Between an aircraft's pod and its nose motor sits this mount, which must also let cooling air into the pod. Measured from the pod's front face, 84 mm across, a centring ring of 55.8 mm outside diameter stands 3 mm proud. Air openings in that face lie between radii of 29 and 37 mm, interrupted by four lugs 14 mm wide, each with an M3 insert at a radius of 33 mm. The motor, 44 mm across, seats 16 mm ahead of the face on four M3 threads, 5 mm deep, on a 30 mm circle, turned 45° from the lugs; its leads leave through the middle. It gives up to 1.3 N m and about 50 N of thrust, in rain and dust. We build 100 a year.

Motor heat and a true propeller axis both ask for metal. I turn the cone from 6061, so that the centring bore and the motor's seat share one axis, then mill the slots and holes.

The outside tapers from 82 mm at the pod to 48 mm at the motor. Inside, a 56 mm bore fits the pod's ring, and a 40 mm bore above it makes room for the motor screws' heads under a 4 mm floor. A 14 mm hole passes the leads.

Twenty radial slots, 3 mm wide, lead air to the pod's openings, about 450 mm² in all. The four places over the lugs stay solid for the M3 screws, whose heads sit 3 mm above the base. In the lowest 4 mm the slots begin at a radius of 29 mm, which keeps a 1 mm wall round the centring ring. Peak torque puts only 22 N on each motor screw. Tumbling takes off the burrs, and anodising protects against rain.

CAD program (build123d, mm):

```python
"""Nose cone. Carries the nose motor (four M3 on a 30 circle); its slots let cooling air into the pod."""

from build123d import *

CLEAR = {2.5: 2.9, 3: 3.4, 4: 4.5}  # clearance holes
MOTOR_PCD = 30
CONE_D = 82
CONE_TOP_D = 48
CONE_H = 16
CONE_LAND = 2
CONE_HOLE = 14
CONE_SLOTS, CONE_SLOT_W, CONE_SLOT_R, CONE_SLOT_STEP, CONE_SCREW_R, CONE_SEAT = 24, 3, (26.5, 30.5, 37), 4, 33, (7, 3)
NOSE_CONE = ([(CONE_D / 2, 0), (CONE_D / 2, CONE_LAND), (CONE_TOP_D / 2, CONE_H)],
             [(28, 0), (28, 8), (20, 8), (20, 12), (CONE_HOLE / 2, 12), (CONE_HOLE / 2, CONE_H)])
SUB = Mode.SUBTRACT


def outline(points, r=0):
    face = Face(Wire.make_polygon(points))
    return face.fillet_2d(r, face.vertices()) if r else face


def turned(outside, bore):
    with BuildPart() as piece:
        revolve(outline([(r, 0, z) for r, z in outside + bore[::-1]]), Axis.Z)
    return piece.part


def cone_slot_angles():
    return [360 * k / CONE_SLOTS for k in range(CONE_SLOTS) if k % (CONE_SLOTS // 4)]


r0, r1, r2 = CONE_SLOT_R
with BuildPart() as piece:
    add(turned(*NOSE_CONE))
    for inner, z in ((r0, CONE_SLOT_STEP), (r1, 0)):
        with BuildSketch(Plane.XY.offset(z)):
            with Locations(*[Rot(0, 0, a) * Pos((inner + r2) / 2) for a in cone_slot_angles()]):
                SlotCenterToCenter(r2 - inner, CONE_SLOT_W)
        extrude(amount=CONE_H, mode=SUB)
    with Locations((0, 0, CONE_H)):
        with PolarLocations(CONE_SCREW_R, 4):
            CounterBoreHole(CLEAR[3] / 2, CONE_SEAT[0] / 2, CONE_H - CONE_SEAT[1])
        with PolarLocations(MOTOR_PCD / 2, 4, 45):
            Hole(CLEAR[3] / 2)

result = piece.part
```
